On top of a solar tracker's turning head sits a cast bracket that holds the foot of the tilt actuator. It is bolted to four pillars that come up through holes in the plastic cover. We need a seal here that keeps rain out of the housing (IP54).

Take the bracket's middle as the origin. The pillars are at x ±22, y ±20 mm, and are 12.6 mm thick where they pass the seal. The cover's holes round them are 13.7 mm wide. The bracket rests on the pillars' ends, 2 mm above a level seat on the cover that is larger than the bracket.

The bracket's underside is flat for 76 mm across and 60 mm front to back; beyond that, to the left and right, it is hollow. Rain collects on the bracket's floor and can run down its screw holes.

The actuator's force goes through the pillars, not the seal. Outdoors, −5 to 35 °C. One per tracker, 2,000 a year.

Water can come in two ways: under the bracket's edge, and down its screw holes along the pillars. One pad of closed-cell foam, cut on a steel-rule die, stops both.

It is 3 mm thick and is squeezed to the 2 mm gap, by a third. The pillars fix that gap, so the screws can be fully tightened without crushing the foam, and the cover isn't loaded by the actuator.

The four holes are 11.5 mm, smaller than the 12.6 mm pillars. The foam is stretched over them by about a tenth and grips them, so water from the screw holes can't creep down into the housing. It also covers the narrow ring between pillar and cover.

The pad measures 72 x 60 mm. In width it stays about 2 mm a side inside the bracket's flat face, as the hollows beyond would not press on it.

The model, in build123d:

```python
"""Clevis gasket."""

from build123d import *

CLEVIS_GAP = 70
CLEVIS_DEPTH = 60
CLEVIS_SCREWS = [(x, y) for x in (-22, 22) for y in (-20, 20)]
CLEVIS_GASKET = 3
CUT = Mode.SUBTRACT
CENTRE = [(0, 0)]


def pads(width, height, at=CENTRE, r=0):
    with BuildSketch() as s:
        with Locations(*at):
            RectangleRounded(width, height, r) if r else Rectangle(width, height)
    return s.sketch


def discs(d, at=CENTRE):
    with BuildSketch() as s:
        with Locations(*at):
            Circle(d / 2)
    return s.sketch


def pull(sketch, start, end, taper=0, mode=Mode.ADD, on=Plane.XY, nose=0):
    """Extrudes a sketch from start to end along the plane's normal; the taper is its draft toward the end, the nose a radius round that end."""
    solids = []
    for face in sketch.faces():
        with BuildPart() as feature:
            extrude(face, end - start, dir=(0, 0, 1))
            if taper:
                draft([wall for wall in feature.faces() if abs(wall.normal_at().Z) < 0.5], Plane.XY, taper if end > start else -taper)
            if nose:
                fillet(feature.faces().sort_by(Axis.Z)[-1 if end > start else 0].edges(), nose)
        solids.append(on.offset(start).location * feature.part)
    add(solids, mode=mode)


def holes(d, at, start, end, on=Plane.XY):
    pull(discs(d, at), start, end, mode=CUT, on=on)


with BuildPart() as p:
    pull(pads(CLEVIS_GAP + 2, CLEVIS_DEPTH, r=5), 0, CLEVIS_GASKET)
    holes(11.5, CLEVIS_SCREWS, 0, CLEVIS_GASKET)  # stretched over the pillars, so that no rain follows the screws in

result = p.part
```
